Operators of a wafer scrubber carry cassettes to it on a hand tray, which then lies on the machine's deck. This part is the tray's floor.

- It joins two upright end plates that carry the handles. Each is 136 wide and 9.53 thick. They stand 386.47 apart between centres, with two M4 threads in the lower edge of each, 100 apart.
- Just inside each end plate a flat stop, 144 wide, lies on the floor. Its two M4 threads are 110 apart, 20 inward of the plate's centre.
- Load: a full cassette, an estimated 1.2 kg, carried by the handles.
- Rubber feet, 3 high, are glued underneath. Nothing else may touch the deck.
- Cleanroom: wiped with alcohol and water, no flaking finish.
- 40 a year.

Carried by its ends, the floor is a beam 386 long. A flat sheet 160 wide and 1.52 thick would sag 12 x 386³ / (48 x 193 000 x 47) = 1.6 mm under the cassette, and would feel loose. Folding both long edges up to 14 makes it about 45 times as stiff.

The width of 160 leaves 157 between the lips, so the 144 stops lie flat with 6.5 to spare on each side, clear of the bends. The length of 400 runs 2 past each end plate.

Eight 4.5 holes take M4 button screws from below. Their heads are 2.2 high and the feet 3, so the holes need no countersinks and the heads stay 0.8 off the deck.

It is bare 304, laser cut and folded. There is no coating to chip when the tray is knocked, and no tool to pay for at 40 a year.

The part in OpenSCAD (millimetres):

```openscad
// Tray floor.

$fn = 96;

eps = 0.01;

SIDES = [-1, 1];

function about(size) = [-size / 2, size / 2];

SKIN = 1.52;
PLATE = 9.53;
CLEAR_4 = 4.5;
TRAY = [160, 400, 14];
TRAY_SCREWS = about(100);

SHEET = [0, SKIN];
TRAY_END_Y = about(TRAY[1] - PLATE - 4);
TRAY_STOP_SCREWS = [for (x = about(110)) [x, -20]];

// An upright section from back to edge, with its two lower corners rounded.
module trough(u, back, edge, r) {
    hull() {
        for (x = [u[0] + r, u[1] - r])
            translate([x, back + r]) circle(r);
        translate([u[0], back + r])
            square([u[1] - u[0], edge - back - r]);
    }
}

// A folded U: its outside lies on back, and both legs end at edge.
module channel(u, back, edge, t = SKIN) {
    difference() {
        trough(u, back, edge, 2 * t);
        trough([u[0] + t, u[1] - t], back + t, edge + eps, t);
    }
}

module drill(d, span, centres) {
    for (centre = centres)
        translate([centre[0], centre[1], span[0] - eps])
            cylinder(d = d, h = span[1] - span[0] + 2 * eps);
}

difference() {
    rotate([90, 0, 0])
        linear_extrude(TRAY[1], center = true)
            channel(about(TRAY[0]), 0, TRAY[2]);
    drill(CLEAR_4, SHEET, [for (x = TRAY_SCREWS, y = TRAY_END_Y) [x, y]]);
    drill(CLEAR_4, SHEET, [for (p = TRAY_STOP_SCREWS, side = SIDES) [p[0], side * (TRAY_END_Y[1] + p[1])]]);
}
```
